Two equal posts carry the folding handle of a plug-in power module. Design the post.

Datum: its seat, a wire ring 7.5 across outside and 4.5 inside, with the post's axis in the middle. An M3 stud comes through the ring and goes 5 mm into the post. The handle's hinge axis crosses the post's axis 9.5 in front of the seat, on a 2 mm grooved pin, 6 long.

The handle's end is a flat tongue, 2 thick and 5.4 wide, that reaches 3 past the hinge axis. One of its end corners is rounded and the other is square, 4 from the axis. Toward the bar, 4.1 from the axis, the tongue ends at the square shoulders of a leg 6 thick and 5.4 wide. The handle must swing from across the post to in line with it, and the post has to stop it just past both positions.

The upper post's axis is only 4.1 below the module's top edge. The hand pulls with 80 N, and in a crooked pull one post may take it all. 40,000 a year.

It is a small round part with a thread, so I turn it from free-cutting steel bar, then cross-drill and slit it in one clamping, and plate it. At 6.5 mm across it stays 0.85 mm below the module's top edge, and it is 12.5 mm long, 3 mm past the hinge.

The slot is 2.2 mm wide, a saw's width, which gives the tongue 0.1 mm on each side. Its depth is what makes the stops. The floor lies 3.2 mm behind the hinge axis: far enough for the tongue's side at 2.7 and its end at 3.0, but not for the square corner at 4.0, which lands on it at 94°. The other way, the tongue's side meets the floor's rim about 8° past square.

The M3 thread is 6 mm deep for the 5 mm of stud, and its drill runs out into the slot. All 80 N on one stud is 80 / 5.0 mm² = 16 MPa. The front edge has a 0.5 mm chamfer for the hand, and for the handle's shoulders, which pass it in mid-swing at 4.1 mm from the hinge axis. Beside the slot a sharp edge would reach 4.3 mm and jam them; chamfered, it reaches 3.95 mm.

CAD program (FreeCAD, mm):

```python
"""Handle post."""

import FreeCAD as App
import Part
from FreeCAD import Vector

POST_D, POST_L, POST_EDGE, POST_THREAD = 6.5, 12.5, 0.5, 6
PIN_D = 2
PIN_IN = 3
SLOT_W = 2.2
PLAY = 0.1
SLOT_L = 2 * PIN_IN + 2 * PLAY

slot = Part.makeBox(
    2 * POST_D, SLOT_W, SLOT_L, Vector(-POST_D, -SLOT_W / 2, POST_L - SLOT_L)
)
pin = Part.makeCylinder(
    PIN_D / 2, 2 * POST_D, Vector(0, -POST_D, POST_L - PIN_IN), Vector(0, 1, 0)
)

post = Part.makeCylinder(POST_D / 2, POST_L)
top_edges = [e for e in post.Edges if e.BoundBox.ZMin > POST_L - 0.01]
post = post.makeChamfer(POST_EDGE, top_edges)
post = post.cut(slot)
post = post.cut(pin)
post = post.cut(Part.makeCylinder(1.5, POST_THREAD))  # M3
post = post.cut(Part.makeCylinder(1.25, POST_THREAD + 0.8))

result = post
Part.show(result)
```
